- One of two that hold the upper end of an air cylinder on a tool's upright stem. The cylinder tilts the gripper below.
- Datum: the stem's centreline at the height of the cylinder's pin. The stem is a 30 mm square steel tube with 3 mm walls, and a lug is welded to each side of it.
- The 16 mm pin lies 78 mm in front of the datum. The cylinder's eye is 29.6 mm wide and swings between the lugs.
- The pin with its shims can span 44 to 48 mm over both lugs.
- Force: up to 3.5 kN for the pair, upward when the cylinder pushes, always within 4 degrees of the stem's direction.
- The pin's holes must line up after welding.
- 120 a year.

The force runs along the stem but 63 mm in front of its face, so each lug is a short bracket in bending: 1.76 kN × 63 mm = 111 N·m. A flat S235 plate on edge is stiffest that way, and the laser cuts it, all but the last millimetre of its hole.

I use 8 mm, which makes the pair 46 mm over all and suits the pin. At the stem's face the plate is about 65 mm high, so the stress is only 19 MPa. The height is there mainly for the tube. The lug overlaps its side by 24 mm and runs 68 mm along it, which spreads the load over the thin wall.

From there the upper edge slopes down to a rounded nose with 12 mm of metal in front of the finished hole. Cut at 16 mm, the hole would leave a reamer nothing to cut if the welds shift it. So the laser cuts it to 15 mm, which leaves 0.5 mm all round. Both lugs are then reamed to 16 mm in one pass after welding, so distortion can't bind the pin.

The eye has only 0.4 mm of room between the lugs, and a tube slightly under size or the pull of the welds can use that up. So the lugs are clamped on a 30 mm spacer at their holes for welding, and are set to at least 29.8 mm apart there before reaming.

The part in CadQuery (millimetres):

```python
"""Cylinder lug, lying flat: x points forward from the stem's centreline, y up the stem from the pin's height, z through the plate from one face."""

import cadquery as cq

CHEEK_T = 8
PIN_D = 16
TILT_ANCHOR = (78, 570)


def make_cylinder_lug():
    y = TILT_ANCHOR[0]
    return (
        cq.Workplane("XY")
        .polyline([(-9, -18), (y + 20, -18), (y + 20, 18), (8, 50), (-9, 50)])
        .close()
        .extrude(CHEEK_T)
        .edges("|Z and >X")
        .fillet(17)
        .edges(cq.selectors.NearestToPointSelector((8, 50, CHEEK_T / 2)))
        .fillet(5)
        .faces(">Z")
        .workplane(origin=(y, 0, 0))
        .hole(PIN_D - 1)  # both lugs are reamed to PIN_D in one pass after welding
    )


result = make_cylinder_lug()
```
